Close and support one wheel gearbox of a window robot; two per robot, 200,000 a year. Datum: wheel axis x=y=0, floor of the base z=0, mm.

- Output gear Ø44.8, z 4.5–11.5. Above it, bearing 16×5 from z 13, with a 0.8 wave washer on top; about 36 N sideways from the gear at peak.
- Idler pin Ø5 at (−18.6,22.1), top z 21.5; its worm wheel Ø32.3, z 12–18.
- Motor Ø27.7, axis y 40.8, z 15, from x −1.1 to 45.9. Its vents start behind the middle and need open air. A cradle at x 21.9, 27.3 wide, fills the space below it up to z 8.
- Worm Ø9 ahead of the motor; thrust bearing 6×3 from x −31.4, open above.
- Base bosses Ø5.8, z 7, at (−23.4,−16.3), (19.4,20.8), (−14.5,52.4).
- Centring rim on the floor, 2.5 high: radii 23.2 and 17.2 round wheel and idler.
- A tank may rest at (−6.8,−18.8), z 15.2; a board at (−20,38), z 26.5.

Grease must stay in.

The bearing and the idler pin must keep their distance, or the gears lose their mesh. I put both upper seats in this one ABS moulding, formed by the same side of the tool.

The body follows what it covers: a low dome over the output gear, a higher case over the worm wheel, and a hump over the front half of the motor. Walls are 2 mm, and the gears clear them by 0.7 mm or more. The hump ends in an arch that holds the motor down on its cradle and leaves the rear vents in the open. The arch's legs are straight, as they must pass the motor's full width on the way down. Alone they would let grease out: on each side of the motor a wedge stays open from z 8 to 15, 2 mm wide at the cradle's top, with a slit of 0.5 mm beside the cradle below it. A 3 mm bead of sealant closes both. It is free of silicone, whose vapour fouls the motor's brushes, and of solvents, which crack ABS. It is laid from outside once the lid is screwed down, on faces wiped clean of grease, from the floor up both sides of the cradle and on along the motor to z 15; the legs would scrape off a bead laid earlier. It takes about 0.2 ml a lid, and must be cut before the lid comes off again.

The bearing's seat is 0.4 mm wider than the bearing, with eight small crush ribs, and is deep enough for the wave washer. A short bar from the roof keeps the thrust bearing in its place.

Three ears slip over the base's bosses and take a screw each. The inside of the wall fits round the centring rim, which also holds back the grease. Two posts on top form the rests for tank and board.

CAD program (CadQuery, mm):

```python
"""Gear lid, drawn in its place in the robot: the wheel axis is at x = -75, y = 0, and the base's floor at z = 22."""

import math
import cadquery as cq

WALL, THIN, DRAFT = 2.0, 1.5, 1.0
SHUT_OFF = 3.5  # the lean of an opening along which the halves of a mould shut on each other
BOSS_D = 5.8
SCREW_HOLE_D = 3.3


def polar(r, angle, centre=(0, 0)):
    return centre[0] + r * math.cos(math.radians(angle)), centre[1] + r * math.sin(math.radians(angle))


WHEEL_X = 75.0
FRONT = (-WHEEL_X, 0)
BASE_Z = 20.0
FLOOR_Z = BASE_Z + WALL
TANK_Z = 37.2
MODULE, GEAR_TEETH, PINION_TEETH = 0.8, 54, 18
WORM_MODULE = 1.0
WORM_TEETH = 30
WORM_PITCH_D = 7.0
WORM_L = 14.0
HELIX = math.degrees(math.asin(WORM_MODULE / WORM_PITCH_D))  # the worm's lead angle, and the slant of its wheel's teeth
WORM_LEAD = math.pi * WORM_MODULE / math.cos(math.radians(HELIX))
WORM_WHEEL_R = WORM_TEETH * WORM_LEAD / (2 * math.pi)
IDLER_ANGLE, IDLER_PIN_D, IDLER_PIN_L = 130, 5.0, 22.0
IDLER = polar(MODULE * (GEAR_TEETH + PINION_TEETH) / 2 + 0.1, IDLER_ANGLE, FRONT)  # with room for the nylon gear to swell
MOTOR_X, MOTOR_Y, MOTOR_Z = IDLER[0] + 17.5, IDLER[1] + WORM_WHEEL_R + WORM_PITCH_D / 2, 37.0
MOTOR_D = 27.7
THRUST_D = 6.0
THRUST_W = 3.0
NOSE_L = 2.8
THRUST_X = IDLER[0] - WORM_L / 2 - NOSE_L
BEARING_D = 16.0
BEARING_W = 5.0
HIGH_BEARING_Z = 35.0
WORM_WHEEL_W = 6.0
WAVE_H = 0.8  # the lower bearing alone locates the shaft; the upper one slides in its ribs, under a wave washer
DOME_Z, ROOF_Z, DOME_R, WORM_CASE_R, LID_EAR_Z = 36.6, 46.0, 25.3, 19.3, 31.0
HUMP_R, HUMP_X = MOTOR_D / 2 + 0.8 + WALL, (MOTOR_X - 6.2, MOTOR_X + 24)  # the motor's rear half, with its vents and tags, stands in the open
LID_SCREWS = [polar(DOME_R + 3.2, 215, FRONT), polar(DOME_R + 3.2, 47, FRONT), (-89.5, MOTOR_Y + 11.6)]
BOARD_Z = 48.5


def prism(x0, x1, y0, y1, z0, z1, r=0.0, draft=DRAFT):
    """A block that has its full size at z0 and narrows toward z1."""
    outline = cq.Sketch().rect(x1 - x0, y1 - y0)
    if r:
        outline = outline.vertices().fillet(r)
    plane = cq.Plane(origin=((x0 + x1) / 2, (y0 + y1) / 2, z0), xDir=(1, 0, 0), normal=(0, 0, math.copysign(1, z1 - z0)))
    return cq.Workplane(plane).placeSketch(outline).extrude(abs(z1 - z0), taper=draft)


def post(places, d, z0, z1, draft=DRAFT):
    """Round bosses or cored holes, d across at z0 and narrower toward z1."""
    high = abs(z1 - z0)
    start, way = cq.Vector(0, 0, z0), cq.Vector(0, 0, math.copysign(1, z1 - z0))
    if draft:
        solid = cq.Solid.makeCone(d / 2, d / 2 - high * math.tan(math.radians(draft)), high, start, way)
    else:
        solid = cq.Solid.makeCylinder(d / 2, high, start, way)
    return cq.Workplane("XY").pushPoints(places).eachpoint(lambda loc: solid.moved(loc))


def lid_body(inset=0.0):
    """The gear lid's outer body; with an inset, the room under it."""
    corner = 1.5 * WALL - inset
    shut_off = (
        cq.Workplane(cq.Plane(
            origin=(HUMP_X[1] - inset, 0, FLOOR_Z),
            xDir=(0, 1, 0),
            normal=(math.cos(math.radians(SHUT_OFF)), 0, math.sin(math.radians(SHUT_OFF))),
        ))
        .rect(200, 100)
        .extrude(10)
    )
    hump = (
        prism(HUMP_X[0] + inset, HUMP_X[1] + 1, MOTOR_Y - HUMP_R + inset, MOTOR_Y + HUMP_R - inset, FLOOR_Z, MOTOR_Z + HUMP_R - inset, draft=0.7)
        .faces(">Z").edges("|X").fillet(HUMP_R - 3.5 - inset)
        .faces("<X").edges().filter(lambda edge: edge.Center().z > FLOOR_Z + 1).fillet(corner)
        .cut(shut_off)
    )
    dome = post([FRONT], 2 * (DOME_R - inset), FLOOR_Z, DOME_Z - inset).faces(">Z").edges().fillet(corner)
    return (
        prism(THRUST_X - THRUST_W - 4.2 + inset, MOTOR_X, MOTOR_Y - 14 + inset, MOTOR_Y + 8.4 - inset, FLOOR_Z, ROOF_Z - inset, r=5 - inset)
        .union(post([IDLER], 2 * (WORM_CASE_R - inset), FLOOR_Z, ROOF_Z - inset))
        .faces(">Z").edges().fillet(corner)
        .union(dome)
        .union(hump)
    )


def lid_arch():
    """The opening in the hump's end, which holds the motor down on its cradles. Sealant closes the gaps beside motor and cradle."""
    return (
        cq.Workplane("YZ", origin=(HUMP_X[1] - 5, MOTOR_Y, MOTOR_Z))
        .circle(MOTOR_D / 2)
        .extrude(6)
        .union(prism(HUMP_X[1] - 5, HUMP_X[1] + 1, MOTOR_Y - MOTOR_D / 2 - 0.27, MOTOR_Y + MOTOR_D / 2 + 0.27, FLOOR_Z, MOTOR_Z + 1))
    )


seat, hub = HIGH_BEARING_Z + BEARING_W + WAVE_H, MOTOR_Z + WORM_WHEEL_W / 2 + 0.3
mouth = DOME_Z - WALL

lid = (
    lid_body()
    .union(post(LID_SCREWS, BOSS_D + 2 * THIN + 0.4, FLOOR_Z, LID_EAR_Z))  # ears that slip over the base's bosses
    .union(post([FRONT], BEARING_D + 2 * WALL, DOME_Z, seat + 2.5))
    .cut(lid_body(WALL))
    .cut(lid_arch())
    .cut(post(LID_SCREWS, BOSS_D + 0.45, FLOOR_Z, LID_EAR_Z - WALL))
    .cut(post(LID_SCREWS, SCREW_HOLE_D, LID_EAR_Z, LID_EAR_Z - WALL, draft=0))
)

# A wide bearing seat with eight ribs that take up the moulding's scatter.
# A toolmaker leaves the ribs 0.15 proud; here they stand 0.04 proud, as crushed
lid = (
    lid.cut(post([FRONT], BEARING_D + 0.4, mouth, seat, draft=0.6))
    .cut(post([FRONT], BEARING_D + 1.2, mouth, mouth + 0.45, draft=45))
    .union(post([polar(BEARING_D / 2 + 0.56, 45 * k, FRONT) for k in range(8)], 1.2, seat, mouth + 0.8, draft=0))
    .cut(post([FRONT], BEARING_D - 4, seat, seat + 0.8, draft=10))
)

lid = (
    lid.union(post([IDLER], IDLER_PIN_D + 4, ROOF_Z - WALL, hub))
    .cut(post([IDLER], IDLER_PIN_D + 0.04, hub, FLOOR_Z - 0.3 + IDLER_PIN_L, draft=0))
    .cut(post([IDLER], IDLER_PIN_D + 0.04 + 2 * 0.6, hub, hub + 0.6, draft=45))
    # keeps the worm's bearing in its pillar
    .union(prism(THRUST_X - THRUST_W + 0.5, THRUST_X - 0.5, MOTOR_Y - 2, MOTOR_Y + 2, ROOF_Z - WALL, MOTOR_Z + THRUST_D / 2))
    # at the front the tank rests here, and at the rear the main board's wing on the next
    .union(post([polar(20, 250, FRONT)], 4, DOME_Z, TANK_Z))
    .union(post([(-95, 38)], 3, ROOF_Z, BOARD_Z))
)

result = lid
```
